Close the underside of a small three-wheeled indoor robot and tie its drive mounts together. Datum: the robot's vertical axis, front is −y.

- Three mounts stand towards the wheels, at −30°, 90° and 210° from +x. Each foot has two M4 threads, 128 mm out and 90 mm apart. A wheel's load pushes a foot outwards with 44 N.
- A wooden cleat in front takes two 3.5 mm screws at x ±45, y −148. The front panel, 160 mm wide, stands on the plate, its outer face at y −162.
- Two batteries, 151 × 34 mm and 1.1 kg, lie across the 30° and 150° directions, centred 89 mm out. A 25 mm strap holds each.
- Outside each battery stands a hatch, 144 to 148 mm out, on two tabs 20 × 4 mm, 100 mm apart. It tilts as it opens.
- Rollers turn from 154 mm outwards at the wheels. The inner row's are 40 mm thick, centred 174 mm out and 90 mm from the axle, which lies 34 mm above the plate's top.
- Three motors above need cooling air.

We need two a year.

The plate works mainly in its own plane, where 44 N is little, and carries two 11 N batteries. A flat 1.5 mm sheet of 5052-H32 does both. Laser cutting makes every opening in one go, without tooling.

The outline is a triangle with cut tips. Its wheel sides lie 146 mm out, 8 mm clear of the rollers. In front a nose runs to 168 mm, so it covers the panel's lower edge. Its corners reach 155.7 mm out towards the front wheels, but there the rollers curve away, and 4.6 mm remains between them and the nose.

A 120 mm hole lets air to the motors. Six 4.5 mm holes meet the mounts' threads and two more the cleat.

Slots of 30 × 3 mm on both sides of each battery pass the strap under it. The hatch slots are 32 × 5 mm: longer and wider than the tabs, so that a hatch can be stood in at a tilt. Outside them 3.5 mm of metal remains to the edge. The sheet is too large for the tumbler, so edges and strap slots are deburred by hand.

The model, in build123d:

```python
"""Belly plate."""

from math import sqrt
from build123d import *

WHEELS = {"right omni wheel": (-30, -2), "left omni wheel": (210, 69), "rear omni wheel": (90, 0)}  # bearing of the axle, turn of the wheel
CLEAR_M4 = 4.5
DECK_CORNER_SIDE = 156
BELLY_TOP, BELLY_T = 76, 1.5
BELLY_VENT = 120  # under the motors
BELLY_WHEEL_SIDE, BELLY_CORNER_SIDE, BELLY_NOSE, BELLY_NOSE_W = 146, 152, 168, 168
CORNER_PANEL_T = 4
HATCH_TAB_XS = (-50, 50)
HATCH_SLOT = (32, 5)
PANELS = {-90: DECK_CORNER_SIDE, 30: 144, 150: 144}  # bearing and distance of each lower panel's back
CLEAT = 16
CLEAT_HOLES = (-45, 45)
MOUNT_AT = 144
MOUNT_FOOT_HOLES = [(x, -16) for x in (-45, 45)]
BATTERY, BATTERY_AT, BATTERY_BEARINGS = (151, 34, 94), 89, (30, 150)  # 6 V 7 Ah block
STRAP_SLOT = (30, 3)


def facing(bearing):
    """A frame whose y points outward on that bearing."""
    return Rot(0, 0, bearing - 90)


def spots(place, points):
    return [tuple((place * Pos(*p)).position)[:2] for p in points]


def hexagon(wheel_side, corner_side):
    """Corners of a triangle with its tips cut off."""
    half = (2 * wheel_side - corner_side) / sqrt(3)
    return [p for bearing in PANELS for p in spots(facing(bearing), [(half, corner_side), (-half, corner_side)])]


MOUNTS = [facing(bearing) * Pos(0, MOUNT_AT, BELLY_TOP) for bearing, _ in WHEELS.values()]
CLEATS = [facing(bearing) * Pos(0, back - CLEAT / 2) for bearing, back in PANELS.items()]
CLEAT_SCREWS = [p for cleat in CLEATS for p in spots(cleat, [(x, 0) for x in CLEAT_HOLES])]
BELLY_CLEAT_SCREWS = CLEAT_SCREWS[:len(CLEAT_HOLES)]
BELLY_HOLES = [p for mount in MOUNTS for p in spots(mount, MOUNT_FOOT_HOLES)]

with BuildPart() as belly:
    with BuildSketch() as shape:
        Polygon(*hexagon(BELLY_WHEEL_SIDE, BELLY_CORNER_SIDE), align=None)
        Rectangle(BELLY_NOSE_W, BELLY_NOSE, align=(Align.CENTER, Align.MAX))
        fillet(shape.vertices(), 3)
        Circle(BELLY_VENT / 2, mode=Mode.SUBTRACT)
        with Locations(*BELLY_HOLES, *BELLY_CLEAT_SCREWS):
            Circle(CLEAR_M4 / 2, mode=Mode.SUBTRACT)
        with Locations(*[facing(b) * Pos(0, BATTERY_AT + s * (BATTERY[1] + STRAP_SLOT[1]) / 2) for b in BATTERY_BEARINGS for s in (1, -1)]):
            SlotOverall(*STRAP_SLOT, mode=Mode.SUBTRACT)
        with Locations(*[facing(b) * Pos(x, PANELS[b] + CORNER_PANEL_T / 2) for b in BATTERY_BEARINGS for x in HATCH_TAB_XS]):
            SlotOverall(*HATCH_SLOT, mode=Mode.SUBTRACT)
    extrude(amount=BELLY_T)

result = belly.part
```
